In a robot's universal joint, each yoke ear swings on a pin that screws into the central cross. It must go in from outside, after the ear is in place. Measured from the joint's centre:

- Cross: a 9.98 mm seat from 27 mm down to a floor at 21 mm, then an M8 thread down to 8 mm, where it opens into a hole that must stay free.
- Bush in the ear: 10 mm bore, from 27 to 36 mm, running dry with 0.03 mm of play.
- The ear's outer face is at 39.1 mm and must turn freely.
- Nothing may stand out beyond 43 mm, as the tool flange comes close when the joint tilts to 45°.
- Load: 0.96 kN across the pin at 32 mm, reversing.
- Needed: 800 a year, as spares too.

I make the pin as a shoulder screw: one piece serves as journal, fastener and stop, and a depot can change it with a hex key. It is turned from heat-treated 42CrMo4, and the journal is ground to 9.97 mm.

The journal runs on into the cross's seat, so the load bends it at the cross's face and not in the thread. With the seat's lead-in the lever is 5.5 mm, and 0.96 × 5.5 = 5.3 N m gives 54 MPa. If the 6.2 mm relief above the thread took the bending, 11 mm out, it would see about 450 MPa.

The journal is 18.5 mm long, which puts the 16 mm head 0.4 mm clear of the ear. The head is only 2 mm thick, because the 5 mm hexagon socket, 4 mm deep, runs on into the journal below it. The M8 thread ends 12 mm below the shoulder, 1 mm short of the cross's hole.

The part in CadQuery (millimetres):

```python
"""Cross pin. A shoulder screw; z = 0 is the shoulder, which seats in the cross."""

import math
import cadquery as cq

LEAD = 0.5  # chamfer on the head's rim
FIT = 0.03  # play of the hex key, added at each flat of the socket
RUN = 0.03  # play of journals, ground to f7, in their lined bushes as pressed into H7 seats
DRILL_POINT = 140
EAR_BUSH = (10, 12, 9, 18)
BUSH_FLANGE_T = 1
CROSS_SPAN = 27
CROSS_SEAT = 21
CROSS_PIN_D = EAR_BUSH[0] - RUN
END_PLAY = 0.1
EAR_IN = CROSS_SPAN + END_PLAY + BUSH_FLANGE_T
EAR_T = 11
EAR_OUT = EAR_IN + EAR_T
PIN_HEAD_D, PIN_HEAD_H, PIN_HEAD_GAP, PIN_THREAD_L, PIN_SOCKET, PIN_SOCKET_L, PIN_SOCKET_DRILL = 16, 2, 0.4, 12, 5, 4, 5.5


def section(*points):
    """A half section (radius, height), to be revolved about Z."""
    return cq.Workplane("XZ").polyline(points).close()


def point_of(d):
    return d / 2 / math.tan(math.radians(DRILL_POINT / 2))


def bore(d, depth):
    """A drilled hole from z = 0 downward, with a drill's point."""
    r = d / 2
    return section((0, 0), (r, 0), (r, -depth), (0, -depth - point_of(d))).revolve(360, (0, 0, 0), (0, 1, 0))


PIN_JOURNAL_L = EAR_OUT + PIN_HEAD_GAP - CROSS_SEAT
PIN_RELIEF = (6.2, 2)

r, head, top = CROSS_PIN_D / 2, PIN_HEAD_D / 2, PIN_JOURNAL_L + PIN_HEAD_H
pin = section(
    (0, -PIN_THREAD_L), (3.2, -PIN_THREAD_L), (4, 0.8 - PIN_THREAD_L), (4, -PIN_RELIEF[1]),
    (PIN_RELIEF[0] / 2, -PIN_RELIEF[1]), (PIN_RELIEF[0] / 2, 0),
    (r - 0.3, 0), (r, 0.3), (r, PIN_JOURNAL_L), (head, PIN_JOURNAL_L),
    (head, top - LEAD), (head - LEAD, top), (0, top),
).revolve(360, (0, 0, 0), (0, 1, 0))
pin = pin.cut(bore(PIN_SOCKET, PIN_SOCKET_DRILL).translate((0, 0, top)))

socket = (
    cq.Workplane("XY")
    .workplane(offset=top)
    .polygon(6, PIN_SOCKET + 2 * FIT, circumscribed=True)
    .extrude(-PIN_SOCKET_L)
    .rotate((0, 0, 0), (0, 0, 1), 30)
)
result = pin.cut(socket)
```
